A robot's plastic shell is fixed only at its hem and is lowered over a steel mast. At the waist this part must centre the shell and keep it from twisting, yet let it move up and down. Datum: centre of the shell's waist opening, x left, y back.
- Shell opening: 116 (x) × 108 (y) mm, corner radius 20, in two stacked walls, 8 mm together.
- The walls may sit 9 mm lower or 12 mm higher than nominal. Nominally the middle of their 8 mm lies 22 mm below the underside of this part's flat plate.
- Mast: four upright 19.05 mm tubes at x ±26, y 22 and −30, which hold the part.
- A cable grommet for a 30 mm hole in 2 mm sheet, at (0, −4).
- A shove on the shell presses sideways with about 85 N.
- One per robot, 150 a year.

Sliding in height while holding sideways calls for upright faces, so I fold four flanges down from a flat plate. It is laser-cut and bent from 1.9 mm S235, which suits the grommet and welds to the tubes.

Across their outer faces the flanges measure 115 × 107 mm, 0.5 mm of play a side. Lying flat along the opening's straight sides, they also keep the shell from twisting. Each is 48 mm wide and so stays clear of the opening's corners. They are 44 mm high, and the walls stay on the flat part from their lowest to their highest place. The bends are on top, where their radius leads the shell on as it comes down.

With the shell at its lowest, 85 N acts about 32 mm below the plate: 2.7 N m, or 93 MPa in one flange.

The tube holes are 19.4 mm, for an easy fit before welding.

The part in CadQuery (millimetres):

```python
"""Waist plate. Its four flanges centre and clock the shell by the routed waist opening, at any height; their bends lead it in.
z = 0 on the flat plate's underside, 22 mm above the nominal middle of the shell's two walls."""

import cadquery as cq

WAIST_OPENING = (116, 108, 20)
WAIST_OPENING_Y = 4
THIN = 1.9
WAIST_GROMMET = (0, 0)
GROMMET = (30, 24, 37)
TUBE_D = 19.05
MAST_XY = 26
WAIST_PLATE = (102, 94, 16)
WAIST_FLANGE = (48, 44)
WAIST_PLAY = 0.5
WAIST_SPANS = [size - 2 * WAIST_PLAY - THIN for size in WAIST_OPENING[:2]]  # of the flanges, on the sheet's middle line

width, high = WAIST_FLANGE


def rounded_block(length, height, radius):
    """A block along x on the flanges' lower ends, its two upper end edges rounded."""
    return (
        cq.Workplane("XY", origin=(0, 0, THIN - high))
        .box(length, width, height, centered=(True, True, False))
        .edges("|Y and >Z")
        .fillet(radius)
    )


def folded(span, thickness=THIN):
    """A bent strip of sheet with a flange at each end; the inside radius is one thickness."""
    outside = rounded_block(span + thickness, high, 2 * thickness)
    inside = rounded_block(span - thickness, high - thickness, thickness)
    return outside.cut(inside)


length, depth, corner = WAIST_PLATE
plate = (
    cq.Workplane("XY")
    .box(length, depth, THIN, centered=(True, True, False))
    .edges("|Z")
    .fillet(corner)
)
for span, angle in zip(WAIST_SPANS, (0, 90)):
    plate = plate.union(folded(span).rotate((0, 0, 0), (0, 0, 1), angle))

holes = (
    cq.Workplane("XY", origin=(0, -WAIST_OPENING_Y, 0))
    .rarray(2 * MAST_XY, 2 * MAST_XY, 2, 2)
    .circle((TUBE_D + 0.35) / 2)
    .extrude(THIN)
)
grommet_hole = (
    cq.Workplane("XY", origin=(0, -WAIST_OPENING_Y, 0))
    .center(*WAIST_GROMMET)
    .circle(GROMMET[0] / 2)
    .extrude(THIN)
)

result = plate.cut(holes).cut(grommet_hole)
```
